Liquid spilled on a bench mixer must not pass under its steel deck plate into the drive, and this seal, needed 2,000 times a year, stops it; it meets blood, detergent and 70% ethanol. It lies in a U-shaped groove, 5 mm wide, whose floor is 2 mm below the plate and whose centreline runs 101 mm to either side of the upright shaft and 128 mm in front of it, with 10 mm corner radii; the U is open to the rear, where the plate's flat underside ends 161 mm behind the shaft. The plate is only 2 mm thick and its screws are up to 270 mm apart along the sides, so the seal must not bow it.

With 270 mm between screws the plate can press only lightly, so the seal is a soft closed-cell EPDM sponge. Closed cells do not soak up liquid, and EPDM stands detergent and ethanol.

The strip is 3 mm thick and is squeezed to 2 mm, a third of its height. It is 4 mm wide, which leaves 0.5 mm on each side of the groove for laying it in. Solid rubber of this section could not work: 4 x 3 = 12 mm² of it would have to fit into 5 x 2 = 10 mm², and it would hold the plate up. Sponge gives up the volume.

It is cut from 3 mm sheet with a steel-rule die, as one U of 206 x 290 mm, so neither front corner has a joint. The legs end 160 mm behind the shaft, 1 mm before the plate starts to bend, and are pressed by flat metal over their whole length.

CAD program (CadQuery, mm):

```python
"""Deck gasket."""

import cadquery as cq

GASKET_HALF_W = 101
GASKET_Y = (-128, 160)
GASKET_CORNER = 10
GASKET_W = 4
GASKET_T = 3


def gasket_outline(out):
    """The area inside the gasket's centre line, grown by out at the front and sides."""
    front, rear = GASKET_Y
    return (
        cq.Workplane("XY", origin=(0, front - out, 0))
        .box(2 * (GASKET_HALF_W + out), rear - front + out, GASKET_T, centered=(True, False, False))
        .edges("|Z and <Y")
        .fillet(GASKET_CORNER + out)
    )


def gasket_band(width):
    """A U under the deck plate's front and sides; its groove runs out at the rear, and drains the seam down the rear wall."""
    return gasket_outline(width / 2).cut(gasket_outline(-width / 2))


result = gasket_band(GASKET_W)
```
